A washing head has twelve waste channels drilled right through it, and each end needs a plug that staff can unscrew for brushing. That makes 24 a head and 7,200 a year.

The port, by depth from the head's face: M7 x 0.75 thread from 2 to 6.55 mm; a ball-shaped seat of 6.35 mm diameter centred at 7.7 mm; a reamed bore of 5.556 mm from 9.2 to 11.5 mm; then the 5 mm channel. Ports stand 9 mm apart.

Inside is salty waste under 0.8 bar vacuum. No air may leak in, and the liquid must not reach the thread, where it would dry and seize. Nothing may stand out of the head's face. The seal should be a catalogue ring, and the plug should turn with an ordinary hexagon key.

The seal has to sit inboard of the thread, so the plug carries its O-ring on the nose, in the reamed bore. It is turned from 316 bar, nose first, and passivated, since it lives in salty waste.

- A 4 x 1 mm ring lies in a groove of 4 mm diameter. The gap to the bore is (5.556 - 4) / 2 = 0.78 mm, a squeeze of 22%.
- Behind the ring the plug widens from 5.45 to 6 mm. This shoulder lands on the ball seat and fixes the depth, so the ring isn't used as a stop.
- The thread is 3.4 mm long with its chamfers, about three full turns. Vacuum pulls with only 24 mm² x 0.08 = 2 N.
- The head is 5.3 mm across and ends 0.15 mm below the face.
- A 3 mm hexagon socket is broached 3 mm deep over a drilled pilot. It leaves 0.9 mm of wall at its corners.

The model, in build123d:

```python
"""Gallery plug."""

import math
from build123d import *

PLUG_D, RECESS_DEEP, PLUG_HEAD_D, PLUG_SUNK, PLUG_HEX = 7, 2, 5.3, 0.15, 3
PLUG_THREAD_END = 5.4
PLUG_PILOT = 3.6
SEAT_D, SEAT_DEEP = 6.35, 7.7  # the thread's core ends in a ball, which leads the O-ring in and seats the plug
PLUG_NECK_D, PLUG_NOSE_D, PLUG_L = 6, 5.45, 11.4
PLUG_RING, PLUG_GROOVE = (4, 1), (9.4, 10.7)  # bore and cord; the groove's two walls
DOWN = (Align.CENTER, Align.CENTER, Align.MAX)
CUT = Mode.SUBTRACT


def at(point, toward=(0, 0, 1), x_dir=None):
    """A place whose z axis points the given way."""
    return Plane(point, x_dir or ((0, 1, 0) if toward[0] else (1, 0, 0)), toward).location


def facing_up(points, z):
    return [at((x, y, z)) for x, y in points]


def drilled(places, d, depth, point=False):
    with Locations(*places):
        Cylinder(d / 2, depth, align=DOWN, mode=CUT)
    if point:
        with Locations(*[place * Pos(0, 0, -depth) for place in places]):
            Cone(0, d / 2, 0.3 * d, align=DOWN, mode=CUT)


def outline(corners):
    """A face from corners (x, y) or (x, y, radius), counter-clockwise."""
    with BuildSketch() as face:
        Polygon(*[corner[:2] for corner in corners], align=None)
        for x, y, *radius in corners:
            if radius and radius[0]:
                fillet(face.vertices().sort_by_distance((x, y, 0))[0], radius[0])
    return face.sketch


def prism(corners, z0, z1, mode=Mode.ADD, plane=Plane.XY):
    extrude(plane.offset(z0) * outline(corners), amount=z1 - z0, dir=plane.z_dir, mode=mode)


def turned(profile, mode=Mode.ADD):
    """Revolves corners (radius, z) about z."""
    revolve(Plane.XZ * outline(profile), Axis.Z, mode=mode)


def hexagon(across, z0, z1, mode=Mode.ADD):
    r = across / math.sqrt(3)
    prism([(r * math.cos(k * math.pi / 3), r * math.sin(k * math.pi / 3)) for k in range(6)], z0, z1, mode)


def on_seat(d):
    """How deep a port's ball seat has this diameter."""
    return SEAT_DEEP + math.sqrt(SEAT_D**2 - d**2) / 2


def plug_profile():
    """From the plug's nose to its own head; z = 0 on the washing head's face."""
    r, nose, neck, head, groove = PLUG_D / 2, PLUG_NOSE_D / 2, PLUG_NECK_D / 2, PLUG_HEAD_D / 2, PLUG_RING[0] / 2
    near, far = PLUG_GROOVE
    return [(nose - 0.2, -PLUG_L), (nose, 0.2 - PLUG_L), (nose, -far), (groove, -far), (groove, -near), (nose, -near), (neck, -on_seat(PLUG_NECK_D)), (neck, -PLUG_THREAD_END),
            (r, r - neck - PLUG_THREAD_END), (r, neck - r - RECESS_DEEP), (neck, -RECESS_DEEP), (head, -RECESS_DEEP), (head, -PLUG_SUNK - 0.2), (head - 0.2, -PLUG_SUNK)]


with BuildPart() as plug:
    turned([(0, -PLUG_L), *plug_profile(), (0, -PLUG_SUNK)])
    drilled(facing_up([(0, 0)], -PLUG_SUNK), PLUG_HEX, PLUG_PILOT, point=True)
    hexagon(PLUG_HEX, -PLUG_SUNK - PLUG_HEX, 0, CUT)

result = plug.part
```
